This is the fixed half of a hand-squeezed eyelash curler. It carries everything else and takes the thumb. 500,000 a year.

Datum: midway between the guide posts, level with the shut jaw's underside; z up the posts, x away from the eyelid.

- A jaw slides on two parallel round posts 32.8 mm apart, through 2.55 mm bores. It travels from the datum to 8 mm below. Leave 0.2 to 0.3 mm of running clearance after finishing.
- A curved plate touches both posts from the inside, between z = 4.5 and 10 mm. It is pushed up with 44 N, centred 6 mm in front of the posts.
- A bracket clasps the handle at x = 9, z = -37, over 5.4 mm. Its inside is a round-ended slot, 4.5 x 2.2 mm. The handle there runs down and outward at 28° to the posts.
- The thumb needs an opening of at least 13 x 20 mm. It pushes with 10 N, 38 mm below the clasp.
- Damp bathroom, daily use.

Two posts at the top and one handle below suggest a single wire folded double: no joints, and one pass on a wire former. I use 2.2 mm cold-drawn 304, which leaves room for a thin black coat in the 2.55 mm bores.

Two strands 2.3 mm apart on centres fill the clasp's 4.5 x 2.2 mm slot. They run parallel there for 10 mm, then part into a fork. The handle bends hardest just under the clasp: 10 N x 38 mm / (2 x 1.05 mm³) = 181 MPa, against a yield of about 500.

The posts are straight from 10.7 mm above the datum to 8 mm below, so the eyes stay off the bends over the whole stroke. Below the clasp the strands spread and curl into a 15 x 24 mm thumb loop. It ends in a fold of 2.2 mm centre-line radius, half a wire on the inside, the tightest that drawn wire takes. The cut ends, on top of the posts, are chamfered 0.4 mm.

CAD program (FreeCAD, mm):

```python
"""Frame. One wire: post, fork, shank, thumb loop, fold, and back.

The brief's datum is HEAD: it lies at (11, 0, 89) here, and its z, up the posts, leans 30 degrees toward x.
The program's own origin is level with the bottom of the thumb loop.
"""

from math import radians, sin, tan
import FreeCAD as App
import Part
from FreeCAD import Vector

WIRE, WIRE_CHAMFER = 2.2, 0.4
FOLD_R = WIRE  # half a wire inside, the tightest that drawn wire takes
LOOP_Y = FOLD_R + 0.1  # half the spacing of the strands in a loop
SHANK_Y = 1.15  # half their spacing where they run side by side
LOOP = [(0, 0, 38), (2.8, -11.4, 6.7), (18.1, -7.7, 10.2), (16.9, 7.5, 13.4), (5.3, 15.9, 10), (3, 19.3, FOLD_R)]  # out, up, radius
SHANK = App.Placement(Vector(-1.3, 0, 10.8), App.Rotation(Vector(0, 1, 0), 2.2))  # the frame's shank, from the start of its loop
WAIST, WAIST_R = 35, 30  # the strands close up here, under the bracket
FORK, FORK_R = 49, 8  # and part again here
HEAD = App.Placement(Vector(11, 0, 89), App.Rotation(Vector(0, 1, 0), 30))
POST_TOP, POST_BEND, POST_BEND_R = 10.7, -15.5, 17  # the posts are straight over the jaw's whole stroke
JAW_R = 17.5  # centre line of the curved plate, round the eyeball
POST_ANGLE = 60  # sets the posts 33 apart
PLATE_T = 0.8
WELD_SINK = 0.04  # the plate sinks onto the round posts as it is welded
POST_CIRCLE = JAW_R + (PLATE_T + WIRE) / 2 - WELD_SINK
POST_Y = POST_CIRCLE * sin(radians(POST_ANGLE))


def at(place, *point):
    return place.multVec(Vector(*point))


def doubled(corners):
    """A strand's corners, and back again along its twin."""
    return corners + [(Vector(p.x, -p.y, p.z), r) for p, r in reversed(corners)]


def loop(shank, side):
    return [(at(shank, side * out, LOOP_Y, up), r) for out, up, r in LOOP]


FRAME_PATH = doubled([(at(HEAD, 0, POST_Y, POST_TOP), 0), (at(HEAD, 0, POST_Y, POST_BEND), POST_BEND_R),
                      (at(SHANK, 0, SHANK_Y, FORK), FORK_R), (at(SHANK, 0, SHANK_Y, WAIST), WAIST_R), *loop(SHANK, -1)])


def bent_path(corners):
    """Straight runs between the corners, with an arc of its own radius at each."""
    edges = []
    start = corners[0][0]
    for (before, _), (p, r), (after, _) in zip(corners, corners[1:], corners[2:]):
        back, on = (before - p).normalize(), (after - p).normalize()
        half = back.getAngle(on) / 2
        setback = r / tan(half)
        arc_start, arc_end = p + back * setback, p + on * setback
        arc_mid = p + (back + on).normalize() * (r / sin(half) - r)
        edges.append(Part.LineSegment(start, arc_start).toShape())
        edges.append(Part.Arc(arc_start, arc_mid, arc_end).toShape())
        start = arc_end
    edges.append(Part.LineSegment(start, corners[-1][0]).toShape())
    return Part.Wire(edges)


def bent_wire(corners, d):
    profile = Part.Wire([Part.makeCircle(d / 2, corners[0][0], corners[1][0] - corners[0][0])])
    return bent_path(corners).makePipeShell([profile], True, False)


frame = bent_wire(FRAME_PATH, WIRE)
end_edges = [e for f in frame.Faces if isinstance(f.Surface, Part.Plane) for e in f.Edges]
frame = frame.makeChamfer(WIRE_CHAMFER, end_edges)

result = frame
Part.show(result)
```
